This housing joins a heavy robot's forearm to the reducer that rolls its wrist. A driven shaft passes through it. Datum: the forearm's front face, z forward along the shaft.

- Forearm: face 460 mm across, pilot bore 280 mm and 8 mm deep, twelve M16 threads 39 mm deep on a 330 mm circle, the first at 15°.
- Reducer: seat at z = 130, flange 460 mm, pilot 392 mm and 18 mm long, 28 clearance holes for M12 on a 428 mm circle. Behind the pilot it is 378 mm across. It reaches back to z = 57, and its central hub to z = 47.
- Shaft: 70 mm, in a 70×90×10 bearing at z = 0 to 10, with a 70×90×10 lip seal at z = 20 to 30.
- Static bending at the forearm's face about 18 kN m; peak torque about the shaft 17.5 kN m.
- The room behind the reducer holds grease, to be filled and drained from outside. IP65.
- 300 a year.

The neck is a cup: a web with the shaft's bearing in it, and a wall that carries the reducer. At 300 a year it is sand-cast in ductile iron, which is more than twice as stiff as aluminium and so keeps both seats truer under the bending.

A 6 mm spigot centres it in the forearm. The M16 heads bear at z = 30 and end at z = 46, 11 mm short of the reducer. Bending adds at most 4 × 18 kN m / (12 × 0.33 m) = 18 kN to a screw, far below its preload.

The M12 threads set the wall. Between the 392 mm pilot and the outside, 33 mm remain, which leaves 12 mm inside each thread and 9 mm outside.

One 89.98 mm bore takes bearing and seal, so they are in line. Four holes through the web hold the casting while it is milled from both ends, and plugs close them later. Two more M16x1.5 ports, above and below, are for the grease.

The part in CadQuery (millimetres):

```python
"""Wrist neck. X runs forward along the shaft and Z up; the forearm's front face, z = 0 in the brief, lies at X = 465."""

import cadquery as cq

STOCK = 4
HOUSING_FIT = 0.02
REGISTER_PLAY = 0.14
CLEARANCE = {16: 17.5}
PITCH = {12: 1.75}
PORT = 16
SPOT_FACE = {16: 27}
ROLL_BODY, ROLL_PCD, ROLL_COUNT, ROLL_SCREW = 392, 428, 28, 12
PILOT_DEPTH = 18
BEARINGS = {"6814": (70, 90, 10)}
ARM_FRONT = 465
NECK_FRONT = 595
ARM_R = 230
NECK_PCD, NECK_SCREWS, NECK_PILOT, NECK_SPIGOT, NECK_WEB = 330, 12, 280, 6, 30


def half_section(points):
    """A round feature about the shaft, from its half section (z, r)."""
    return cq.Workplane("XY", origin=(ARM_FRONT, 0, 0)).polyline(points).close().revolve(360, (0, 0, 0), (1, 0, 0))


def across(x):
    """The workplane across the shaft at x, looking forward."""
    return cq.Workplane("YZ", origin=(x, 0, 0))


length = NECK_FRONT - ARM_FRONT


def neck_casting():
    bore, eye = ROLL_BODY / 2 - STOCK, BEARINGS["6814"][1] / 2 - STOCK
    return (
        half_section([
            (-NECK_SPIGOT, eye - 1),
            (-NECK_SPIGOT, NECK_PILOT / 2 + STOCK),
            (-STOCK, NECK_PILOT / 2 + STOCK + 1),
            (-STOCK, ARM_R + 2),
            (length + STOCK, ARM_R - 1),
            (length + STOCK, bore + 1),
            (NECK_WEB + 3, bore - 2),
            (NECK_WEB + 3, eye + 1),
        ])
        .edges("%CIRCLE")
        .filter(lambda e: abs(e.radius() - (bore - 2)) < 0.1)
        .fillet(8)
    )


# Spigot and rear face
spigot = (NECK_PILOT - REGISTER_PLAY) / 2
rear = half_section([(-20, spigot), (-20, ARM_R + 4), (5, ARM_R + 4), (0, ARM_R - 1), (0, spigot)])

# Register for the case of the roll reducer
pilot, floor = ROLL_BODY / 2, length - PILOT_DEPTH - 2
case_seat = half_section([
    (floor, 0),
    (floor, pilot),
    (length - 1, pilot),
    (length, pilot + 1),
    (length, ARM_R + 3),
    (length + STOCK + 1, ARM_R + 3),
    (length + STOCK + 1, 0),
])

# Bearing eye in the web, with a chamfered mouth
eye = (BEARINGS["6814"][1] - HOUSING_FIT) / 2
bearing_seat = half_section([
    (-NECK_SPIGOT - 0.5, 0),
    (-NECK_SPIGOT - 0.5, eye),
    (NECK_WEB + 2, eye),
    (NECK_WEB + 4, eye + 2),
    (NECK_WEB + 4, 0),
])

neck = neck_casting().cut(rear).cut(case_seat).cut(bearing_seat)

# Threads for the case screws
core = round(ROLL_SCREW - PITCH[ROLL_SCREW] + 0.01, 1)
thread_depth = 2 * ROLL_SCREW + 2
for d, depth in ((core, thread_depth + 3 * PITCH[ROLL_SCREW]), (ROLL_SCREW, thread_depth)):
    neck = (
        neck.copyWorkplane(across(NECK_FRONT))
        .polarArray(ROLL_PCD / 2, 180 / ROLL_COUNT, 360, ROLL_COUNT)
        .hole(d, depth)
    )

# Screws to the forearm, in spot faces on the web
neck = (
    neck.copyWorkplane(across(ARM_FRONT + NECK_WEB + 4))
    .polarArray(NECK_PCD / 2, 15, 360, NECK_SCREWS)
    .cboreHole(CLEARANCE[16], SPOT_FACE[16], 4)
)

# Plug holes in the web; they hold the neck for machining
neck = neck.copyWorkplane(across(ARM_FRONT + NECK_WEB + 7)).polarArray(110, 45, 360, 4).hole(PORT)

# Plug holes through the wall, above and below
neck = neck.copyWorkplane(cq.Workplane("XY", origin=(ARM_FRONT + 52, 0, ARM_R + 2))).pushPoints([(0, 0)]).hole(PORT)

result = neck
```
